- Job: link the two swinging thighs of a toy robot, so that one goes forward as the other goes back.
- Datum: the upright pivot axis, at mid-height of the part.
- Pivot: a fixed plastic post, 5 mm across. A shoulder above and a rib below leave 3.9 mm of height.
- Thighs: each has an upright slot, 5.2 mm wide and 5.3 mm high, in a wall about 18 to 19.5 mm to the side of the axis. The slot moves 2.3 mm fore and aft, and tilts by 10 degrees with the thigh.
- Room: the side walls of the housing, about 14 to 16 mm from the axis, are open 5.4 mm to front and rear. In line with the axis the openings reach from 1.9 mm below mid-height to 1.95 mm above it; they narrow to 1.81 and 1.86 mm at their front and rear ends.
- Load: a child twists one hip with 2 N m while the other leg is held. At 13.2 mm below the hip this gives 150 N in a slot.
- Dry, indoors; 100,000 a year.

The part has to slide on a post and in two slots without grease, and take 150 N at each end. Acetal does both, and moulding gives the whole shape in one shot.

Each end is a 5 mm ball, 18.8 mm from the pivot, so it stays free in its 5.2 mm slot while the thigh tilts. Flats on top and bottom keep the balls within the height of the arms.

The arms are 3.4 mm thick, which leaves 0.25 mm above and below at the pivot. The housing's side walls set this thickness: at the end of the swing the arms reach 4.4 mm to front or rear, where the opening is only 3.7 mm high. Arms of 3.6 mm would have 0.1 mm left in all, which can be lost to the tolerances of the two mouldings, and would then bind. At 3.4 mm they have 0.3 mm there.

The arms taper with the bending moment. Across the bore the part is 11.2 mm deep, and 150 N x 18.8 mm gives about 44 MPa. At 11 mm out it is 7.2 mm deep and sees 40 MPa. Both are below the yield of acetal, about 60 MPa.

The bore is 5.2 mm, chamfered at both ends, so the part can go on either way up. It is the same above and below its middle, where the mould parts.

The part in CadQuery (millimetres):

```python
"""Rocker. Swings between the thighs, so that one goes forward as the other goes back."""

import math
import cadquery as cq

LEFT = 1
RIGHT = -1
HANDS = (LEFT, RIGHT)
DRAFT = 1
LEAD_IN = 0.4
ROCKER_R = 18.8
ROCKER_POST_D = 5
ROCKER_BALL_D = 5
ROCKER_T = 3.4  # the openings in the housing's side walls narrow to front and rear
ROCKER_ARM = ((2, 5.6), (11, 3.6), (ROCKER_R, 1.5))  # (x, half depth)


def both(half):
    """A whole outline or line from its half at positive x."""
    return (*half, *((-p[0], *p[1:]) for p in reversed(half) if p[0]))


def polar(radius, angle):
    return radius * math.cos(math.radians(angle)), radius * math.sin(math.radians(angle))


half, bore = ROCKER_T / 2, ROCKER_POST_D / 2 + 0.1
rocker = (
    cq.Workplane("XY")
    .polyline(both((*((x, -deep) for x, deep in ROCKER_ARM), *reversed(ROCKER_ARM))))
    .close()
    .extrude(half, taper=DRAFT)
)

# balls with two flats
for hand in HANDS:
    ball = (
        cq.Workplane("YZ", origin=(hand * ROCKER_R, 0, 0))
        .lineTo(ROCKER_BALL_D / 2, 0)
        .spline([polar(ROCKER_BALL_D / 2, 20), polar(ROCKER_BALL_D / 2, 40)], includeCurrent=True)
        .lineTo(0, polar(ROCKER_BALL_D / 2, 40)[1])
        .close()
        .revolve(360, (0, 0, 0), (0, 1, 0))
    )
    rocker = rocker.union(ball)

post_hole = (
    cq.Workplane("YZ")
    .polyline([(0, 0), (bore, 0), (bore, half - LEAD_IN), (bore + LEAD_IN, half), (0, half)])
    .close()
    .revolve(360, (0, 0, 0), (0, 1, 0))
)
rocker = rocker.cut(post_hole).mirror("XY", union=True)

result = rocker
```
